- Shows on a scale which of five positions a sliding carriage has reached.
- Datum: the carriage's flat aluminium top, with at least 10 mm of solid metal below.
- A fixed sheet cover lies above, its underside at 13 mm and its outside at 14.5.
- The cover has a slot 8 mm wide, centred over the part. At both ends of the 101.6 mm travel, the slot runs 6 mm past the part's centre.
- Engraved marks, 0.6 mm wide, start 10 mm to one side of the centre line.
- Read by eye from above; it may be knocked by fingers.
- 40 a year.

The eye compares this part with marks on the cover, so its end should lie close to their level. I make it 15 mm high, which puts the tip 0.5 mm above the cover: visible, with little parallax, and little to catch a sleeve.

It is a 6 mm round pin, which leaves 1 mm on each side of the slot and 3 mm at its ends. A 1.5 mm chamfer narrows the tip to 3 mm for a finer reading. Being round, it reads the same however far it turns when tightened.

It is turned from free-cutting stainless bar, with an M4 stud 7 mm long in one piece with it. A relief under the shoulder lets the pin seat square on the carriage.

CAD program (OpenSCAD, mm):

```openscad
// Pointer.

$fn = 96;

PITCH = 0.7;
POINTER_D = 6;
POINTER_H = 15;
STUD_D = 4;
STUD_L = 7;

// A threaded end below z = 0, with its lead-in and relief.
function stud(d, length, p) = [
    [d / 2 - p, -length],
    [d / 2, p - length],
    [d / 2, -2 * p],
    [d / 2 - 0.7 * p, -2 * p],
    [d / 2 - 0.7 * p, 0]
];

POINTER = concat(
    [[0, -STUD_L]],
    stud(STUD_D, STUD_L, PITCH),
    [
        [POINTER_D / 2, 0],
        [POINTER_D / 2, POINTER_H - 1.5],
        [POINTER_D / 2 - 1.5, POINTER_H],
        [0, POINTER_H]
    ]
);

rotate_extrude()
    polygon(POINTER);
```
